- Anchors the swinging links of a jack's hand pump to the steel base, and stops the pump handle at the top of its stroke. The datum is the links' lower pivot.
- Base: flat, 30 mm below the pivot.
- Pump barrel: axis 26 mm in front, 25 mm in diameter, with a 4 mm weld bead round its foot.
- Links: one on each side, 6.5 mm apart, turning on a sleeve 8.8 mm in diameter. A second sleeve of that diameter joins them 68 mm up.
- The links swing from upright to 7.3° towards the barrel. There a stop plate arrives, square to them, 71.5 mm from the pivot and 10 to 25 mm behind their centre line.
- A user leaning on the handle applies 240 N·m through plate and links. Pumping pulls the pivot up with 5.3 kN.
- Two per jack, 2,400 a year.

One flat piece can do both jobs if it fits between the links, so I laser cut it from 6 mm S355 and weld it to the base. That leaves 0.5 mm of play in the 6.5 mm gap. The pivot hole is drilled to 9 mm, since the sleeve turns in it.

A horn rises behind the upper sleeve, 2.4 mm clear of it when the links are upright. Its end is 12 mm wide and cut at 7.3°, so the stop plate lands flat. The plate bears about 20 mm behind the links, so 240 N·m becomes 12 kN, or about 220 MPa on the 9 x 6 mm where plate and horn overlap.

The links pull the eye up with nearly the same force, so the foot sees mainly the moment. I make the foot 32 mm long, mostly behind the pivot. Bending there is 240,000 / 1,024 = 234 MPa, and about 265 MPa through the pivot hole, against a yield of 355 MPa. In front it reaches only 6 mm, which keeps it off the barrel's weld bead.

CAD program (OpenSCAD, mm):

```openscad
// Lug. x runs up from the links' lower pivot, y toward the barrel; the horn rises
// between the links to where the stop plate (TAIL) comes.

$fn = 96;

BASE_T = 20;
PIVOT_Z = 118;
LEVER = 26;
LUG_PIVOT_Z = 50;
LINK_L = PIVOT_Z - LUG_PIVOT_Z;
LINK_EYE_R = 9;
LUG_T = 6;
LUG_EYE_R = 11;
LUG_FRONT = 6;  // the foot reaches this far before and behind the pivot
LUG_BACK = 26;
SLEEVE_HOLE = 9;
SOCKET_AXIS = 18;
TAIL_T = 5;
TAIL_SET = 2.5;
TAIL_LIFT = 0.6;
HORN_FROM = 16;
HORN_TO = 28;
SOCKET_UP = 48;
LINK_LEAN = asin(LEVER * (1 - cos(SOCKET_UP)) / LINK_L);
TAIL_TILT = SOCKET_UP + LINK_LEAN;

function turn(x, y, angle) = [
    x * cos(angle) - y * sin(angle),
    x * sin(angle) + y * cos(angle)
];

foot = BASE_T - LUG_PIVOT_Z;
reach = LINK_L + turn(SOCKET_AXIS + TAIL_LIFT, -TAIL_SET, -TAIL_TILT)[0] - TAIL_T;
horn = [for (back = [HORN_TO, HORN_FROM]) turn(reach, -back, LINK_LEAN)];

module lug() {
    linear_extrude(height = LUG_T)
        difference() {
            union() {
                polygon([
                    [foot, LUG_FRONT],
                    [foot, -LUG_BACK],
                    horn[0],
                    horn[1],
                    [LINK_L - LINK_EYE_R, horn[1][1]],
                    [0, LUG_FRONT]
                ]);
                circle(r = LUG_EYE_R);
            }
            circle(d = SLEEVE_HOLE);
        }
}

lug();
```
